- Plain bearing for the middle joint of a robot finger; two per joint, one from each side.
- Pin: hardened and ground, 2.97 mm, fixed in the outer cheeks.
- Housing: a cast aluminium eye, 11 mm wide, outside radius 3.6, bore 4.5 mm. It is too thin to be spread. A 2.3 mm slot for the finger's link parts it into two walls, 4.85 and 3.85 mm wide; the link pulls in the slot's middle, 0.5 mm off the eye's.
- The cheeks beside the eye stand 11.6 mm apart, and must not rub on the aluminium.
- Motion: 89° back and forth at each grasp, slow, greased at assembly.
- Load on the joint: about 360 N in a full grasp, about 1,000 N in a rare overload, shared by the two.
- Dry rooms, 5 to 40 °C. 8,000 a year.

The gap between a 3 mm bore and a 4.5 mm housing leaves 0.75 mm of wall, so a plain bush is the only bearing that fits. Phosphor bronze runs well on a hardened pin at slow speed.

Length follows from pressure. The link pulls 0.5 off the middle and the bushes' middles lie 7.3 apart, so the nearer bush takes 0.5 + 0.5 / 7.3 = 57% of the load. At 4 mm, a full grasp gives it 0.57 × 360 / (3 × 4) = 17 MPa, and the overload 47 MPa. Two bushes fill 7.7 of the 8.7 mm that the slot leaves of the eye, and set wide apart they hold the finger against twisting. In the narrower wall the bush ends flush with the slot, so 4 mm is also the longest that fits.

A press fit would split the thin cast eye. The outside is therefore 4.48, which slides in with 0.02 mm for retaining compound, and the bore keeps its size. Each bush is set 0.15 proud, so its bronze end takes the side load and leaves 0.15 to the cheek.

It is turned from bar in one holding, with a small taper at the leading end to start it in the bore. No flange: there is no room for one.

The part in build123d (millimetres):

```python
"""Pivot bush."""

import math
from functools import cache
from build123d import *

PIVOT = 3
BUSH_D = 4.5
BUSH_L = 4
PRESS, CLOSE_IN = 0.03, 0.02  # a pressed bush's interference, and what its bore loses by it
BOND = 0.02  # a press would split the thin cast eyes: their bushes and dowels slide in with this gap, in retaining compound


def outline(corners):
    """A face through corners (u, v), or (u, v, radius) where they are rounded."""
    points = [Vector(c[0], c[1]) for c in corners]
    if sum(a.cross(b).Z for a, b in zip(points, points[1:] + points[:1])) < 0:
        return outline(corners[::-1])
    edges, ends = [], []
    for k, corner in enumerate(corners):
        p, before, after = points[k], points[k - 1], points[(k + 1) % len(points)]
        a, b = (before - p).normalized(), (after - p).normalized()
        half = math.acos(max(-1, min(1, a.dot(b)))) / 2
        if len(corner) < 3 or half > 1.56:
            ends.append((p, None, p))
            continue
        room = min((other - p).length * (0.5 if len(c) > 2 else 1) for other, c in ((before, corners[k - 1]), (after, corners[(k + 1) % len(points)])))
        leg = min(corner[2] / math.tan(half), room)
        radius = leg * math.tan(half)
        ends.append((p + a * leg, p + (a + b).normalized() * (radius / math.sin(half) - radius), p + b * leg))
    for (start, crown, end), following in zip(ends, ends[1:] + ends[:1]):
        if crown is not None:
            edges.append(Edge.make_three_point_arc(start, crown, end))
        if (following[0] - end).length > 1e-6:
            edges.append(Edge.make_line(end, following[0]))
    return Face(Wire(edges))


def side(corners, y=0):
    """An outline in x and z; it extrudes toward -y."""
    return Plane.XZ.offset(-y) * outline(corners)


def bush_profile(d, length, bore=PIVOT, pressed=False):
    r, inside = ((d + PRESS) / 2, (bore + CLOSE_IN) / 2) if pressed else ((d - BOND) / 2, bore / 2)
    return [(inside, 0), (r - 0.15, 0), (r, 0.3), (r, length), (inside, length)]


@cache
def make_bush(d, length, bore=PIVOT, pressed=False):
    with BuildPart() as bush:
        revolve(side(bush_profile(d, length, bore, pressed)), Axis.Z)
    return bush.part


result = make_bush(BUSH_D, BUSH_L)
```
